- Carries four geared tuners at the end of a ukulele's neck.
- Datum: the nut's back edge, on the fingerboard's glue face.
- The neck's end is a flat cut at 14° to that face. It starts 49.6 mm on the body side of the datum and runs down toward the head.
- The neck is a half-ellipse here, 38 mm wide and 12 deep, and must flow into the head.
- Strings leave the nut at ±5 and ±15 mm, and run 5 to 6 mm above the head.
- Each tuner has an 8 mm bushing from the front and a base plate behind, 14 × 32 mm, with 2 × 8 mm wood screws 9 mm before and 14 mm beyond the post. Its button starts 17 mm out from the post.
- Total string pull is 270 N, permanent.
- 3,000 a year.

The weak place is the root, where the strings bend the head forward: about 270 × 12 / 520 = 6 MPa. Mahogany carries that easily if its grain runs along the head. So the head is its own blank, and a tongue of it lies on the neck's sloping cut under the fingerboard. The cut's position sets the thickness: 49.6 × sin 14° = 12 mm. The glue face is about 1500 mm².

Posts stand 38 mm apart along each edge, which leaves 6 mm between the 32 mm base plates. The outer strings go to the near pair and the inner ones to the far pair, so no string touches another's post.

The head widens from 52 mm at the shoulders to 60 mm, and the buttons still clear its edge. Pilot holes are 1.4 mm wide and 8.5 deep, stopping 3.5 mm short of the front.

It is glued up as a blank and then routed together with the neck, so the throat flows without a step.

The part in CadQuery (millimetres):

```python
"""Head. Its grain runs along its face and on past the nut, into the tongue that lies on the neck's scarf.

The origin is the nut's back edge on the fingerboard's glue face. y runs along the head's face toward its tip
and z out of its front, so the glue face lies tilted by 14 degrees here. The neck's sections are laid out
with y from the joint of neck and body, and then moved into this frame.
"""

import math

import cadquery as cq

SCALE = 511
BODY_FRET = 14
NUT_Y = SCALE * (1 - 2 ** (-BODY_FRET / 12))
NUT_W, BOARD_END_W, BOARD_L, BOARD_T = 38, 51, 348, 4.5
NUT_T = 4
NECK_T1, NECK_T9 = 17, 20  # with the board, at frets 1 and 9
C_SHAPE = (0.55, 0.55)  # how full a section is at its flanks and at its spine
HEEL_L = 56
THROAT = [(7, 19.5, 12, 0.55, 0.55), (16, 28, 17, 0.72, 0.72), (24, 49, 32, 0.75, 0.75)]
HEAD_Y = NUT_Y + NUT_T
HEAD_TILT = 14
HEAD_T = 12
SHOULDER, HEAD_CORNER, HEAD_PEAK = (26, 20), (30, 111), (16.5, 117)
SHOULDER_R, CORNER_SAG, CREST_SAG = 8, 0.7, 3.2
POSTS = [(-17, 40), (-18, 78), (18, 78), (17, 40)]  # from the D string to the E string
POST_HOLE_D, PILOT_D, PILOT_DEEP = 8, 1.4, 8.5  # for the tuners' push-in bushings and 2 mm screws
SCREW_Y = (-9, 14)
HEAD = cq.Location((0, HEAD_Y, 0), (1, 0, 0), -HEAD_TILT)
TAPER = (BOARD_END_W - NUT_W) / 2 / BOARD_L
LOFT_STEPS = 20


def fret_y(n):
    return NUT_Y - SCALE * (1 - 2 ** (-n / 12))


def half_width(y):
    return NUT_W / 2 + (NUT_Y - y) * TAPER


def neck_depth(y):
    return NECK_T1 - BOARD_T + (NECK_T9 - NECK_T1) * (fret_y(1) - y) / (fret_y(1) - fret_y(9))


PILOTS = [(x, y + screw) for x, y in POSTS for screw in SCREW_Y]


def neck_loft(sections):
    """Runs from the first section to the last and leans toward those between; each is flat under the board and round behind."""
    net = [[(half, y, 0), (half, y, -flank * depth), (spine * half, y, -depth), (0, y, -depth)] for y, half, depth, flank, spine in sections]
    degree = len(net) - 1
    steps = 1 if degree == 1 else LOFT_STEPS
    wires = []
    for i in range(steps + 1):
        t = i / steps
        weights = [math.comb(degree, k) * t**k * (1 - t) ** (degree - k) for k in range(degree + 1)]
        right = [
            cq.Vector(*[sum(w * row[j][axis] for w, row in zip(weights, net)) for axis in range(3)])
            for j in range(4)
        ]
        left = [cq.Vector(-p.x, p.y, p.z) for p in reversed(right)]
        wires.append(
            cq.Wire.assembleEdges(
                [cq.Edge.makeBezier(right), cq.Edge.makeBezier(left), cq.Edge.makeLine(left[-1], right[0])]
            )
        )
    return cq.Solid.makeLoft(wires, degree == 1)


def neck_lofts():
    """Shaft and throat."""
    start, end = [(y, half_width(y), neck_depth(y), *C_SHAPE) for y in (HEEL_L, HEAD_Y)]
    throat = [(HEAD_Y + past, *shape) for past, *shape in THROAT]
    return neck_loft([start, end]), neck_loft([end, *throat])


def head_outline():
    root = half_width(HEAD_Y)
    # the shoulder's arc leaves the root square to the nut
    dx, dy = SHOULDER[0] - root, SHOULDER[1]
    shoulder_sag = math.hypot(dx, dy) / 2 * math.tan(math.atan2(dx, dy) / 2)
    return (
        cq.Workplane("XY")
        .moveTo(root, 0)
        .sagittaArc(SHOULDER, shoulder_sag)
        .lineTo(*HEAD_CORNER)
        .sagittaArc(HEAD_PEAK, CORNER_SAG)
        .threePointArc((0, HEAD_PEAK[1] - CREST_SAG), (-HEAD_PEAK[0], HEAD_PEAK[1]))
        .sagittaArc((-HEAD_CORNER[0], HEAD_CORNER[1]), CORNER_SAG)
        .lineTo(-SHOULDER[0], SHOULDER[1])
        .sagittaArc((-root, 0), shoulder_sag)
        .close()
    )


shaft, throat = neck_lofts()

head = (
    head_outline()
    .extrude(-HEAD_T)
    .edges("|Z")
    .filter(lambda e: abs(e.Center().y - SHOULDER[1]) < 0.1)
    .fillet(SHOULDER_R)
)
posts = cq.Workplane("XY").pushPoints(POSTS).circle(POST_HOLE_D / 2).extrude(-HEAD_T)
pilots = (
    cq.Workplane("XY", origin=(0, 0, -HEAD_T))
    .pushPoints(PILOTS)
    .circle(PILOT_D / 2)
    .extrude(PILOT_DEEP)
)
head = head.cut(posts).cut(pilots)

# the throat rounds the head's root
beyond = (
    cq.Workplane("XY")
    .box(HEAD_PEAK[1], HEAD_PEAK[1], HEAD_PEAK[1], centered=(True, False, True))
    .translate((0, HEAD_Y + THROAT[-1][0], 0))
)
rounding = cq.Workplane(obj=throat).union(beyond, clean=False).val().moved(HEAD.inverse)
head = head.intersect(cq.Workplane(obj=rounding), clean=False)

# the tongue is the shaft's end above the head's back
above = cq.Workplane("XY", origin=(0, 0, -HEAD_T)).box(SCALE, SCALE, SCALE, centered=(True, True, False))
tongue = cq.Workplane(obj=shaft.moved(HEAD.inverse)).intersect(above, clean=False)

result = head.union(tongue, clean=False)
```
